Two of these upright cheeks hold a tilting camera in the nose of a quadcopter. Use y along the craft (nose negative) and z up from the floor's underside.

The floor's upper face is at z 2 and the roof's lower face at z 34; both plates are 2 mm thick. Slots 4.7 mm long and 1.8 mm wide wait at y -71 and -57 in the floor, and at y -64 and -55 in the roof. Standoffs limit the room to y -78 to -48. The cheek must be clamped when the roof is screwed down on its 32 mm standoffs.

The camera pivots on an M2 screw at (-72, 18.3). Other cameras use (-70.8, 22.3), (-68.4, 19.6) or (-73, 14.5). A soft shim on the inner face must be kept from turning, and is squeezed at the pivot with about 43 N. Left and right are to be the same part: 4,000 a year, light, for wet fields.

A flat part with no handed features serves both sides, so I rout it from 1.5 mm 3K carbon fibre epoxy plate. Even sheet that comes 0.2 mm over size enters the 1.8 mm slots.

The body is 32.1 mm high, 0.1 mm more than the standoffs, so the roof screws pinch it. Four tabs 4.6 mm long enter the slots and end just below the plates' outer faces. Round reliefs of 0.8 mm radius beside each tab let it seat to its root, where a cutter would otherwise leave a fillet.

Two windows of different shape give the shim something to key into, and they save weight. The rear edge is hollowed too. The pivot hole and the three spare holes are all 2.2 mm; holes of 2 mm would leave an M2 screw no real clearance, so it could bind in the sheet. The 43 N at the pivot acts between screw head and shim, almost straight through the sheet, so it hardly bends the plate.

The model, in CadQuery:

```python
"""Side plate."""

import math
import cadquery as cq

PLATE_T = 2
SIDE_T = 1.5
LONG_STANDOFF = 32
TOP_Z = PLATE_T + LONG_STANDOFF
M2_CLEAR = 2.2
PIVOT = (-72, 18.3)
SIDE_PINCH = 0.05  # each shoulder stands proud of the standoffs, so that the top screws clamp the side plates
SIDE_FRONT, SIDE_BACK = -76.5, -51.5
SIDE_HOLLOW = [(SIDE_BACK, 7.2, 5), (-57, 12.3, 5), (-57, 22.2, 5), (SIDE_BACK, 26.5, 3)]
SIDE_RAKE = 5
TAB_L, TAB_RELIEF_R = 4.6, 0.8
TOP_TABS = (-64, -55)
FLOOR_TABS = (-71, -57)
SPARE_HOLES = ((-70.8, 22.3), (-68.4, 19.6), (-73, 14.5))  # pivots of other cameras, M2 too
LOWER_WINDOW = [(-72.6, 5, 1.3), (-60.6, 5, 2), (-61.4, 12, 2.5), (-65.8, 14, 2.5)]
UPPER_WINDOW = [(-69.6, 26.4, 1.5), (-64.2, 19.9, 3), (-59.3, 24.5, 2.5), (-58.6, 31, 2), (-66, 31, 2)]


def profile(corners):
    """A closed wire of lines and tangent arcs through corners (x, y, radius)."""
    turns = []
    for i, (x, y, r) in enumerate(corners):
        here = cq.Vector(x, y)
        back, ahead = (
            (cq.Vector(*c[:2]) - here).normalized() for c in (corners[i - 1], corners[(i + 1) % len(corners)])
        )
        half = math.acos(back.dot(ahead)) / 2
        reach = r / math.tan(half)
        middle = here + (back + ahead).normalized() * (r / math.sin(half) - r)
        turns.append((here + back * reach, middle, here + ahead * reach))
    last = turns[-1][2]
    wire = cq.Workplane("XY").moveTo(last.x, last.y)
    for start, middle, end in turns:
        wire = wire.lineTo(start.x, start.y).threePointArc((middle.x, middle.y), (end.x, end.y))
    return wire.close()


def side_outline(margin):
    """The side plate between the frame's plates, with the frame's y and z as x and y."""
    low, high = PLATE_T + margin, TOP_Z - margin
    return profile([(SIDE_FRONT, low, 0.5), (SIDE_BACK, low, 0.5), *SIDE_HOLLOW,
                    (SIDE_BACK, high, 0.5), (SIDE_FRONT + SIDE_RAKE, high, 1), (SIDE_FRONT, 10, 10)])


plate = side_outline(margin=-SIDE_PINCH).extrude(SIDE_T)
for tabs, shoulder in ((TOP_TABS, TOP_Z), (FLOOR_TABS, PLATE_T)):
    plate = plate.union(
        cq.Workplane("XY")
        .pushPoints([(y, shoulder) for y in tabs])
        .rect(TAB_L, 2 * PLATE_T - 0.2)
        .extrude(SIDE_T)
        .edges("|Z")
        .fillet(0.3)
    )
    # lets the tab seat to its root
    plate = plate.cut(
        cq.Workplane("XY")
        .pushPoints([(y + end * (TAB_L / 2 + TAB_RELIEF_R), shoulder) for y in tabs for end in (1, -1)])
        .circle(TAB_RELIEF_R)
        .extrude(SIDE_T)
    )

plate = plate.cut(profile(LOWER_WINDOW).extrude(SIDE_T)).cut(profile(UPPER_WINDOW).extrude(SIDE_T))
plate = plate.cut(
    cq.Workplane("XY").pushPoints([PIVOT, *SPARE_HOLES]).circle(M2_CLEAR / 2).extrude(SIDE_T)
)

result = plate
```
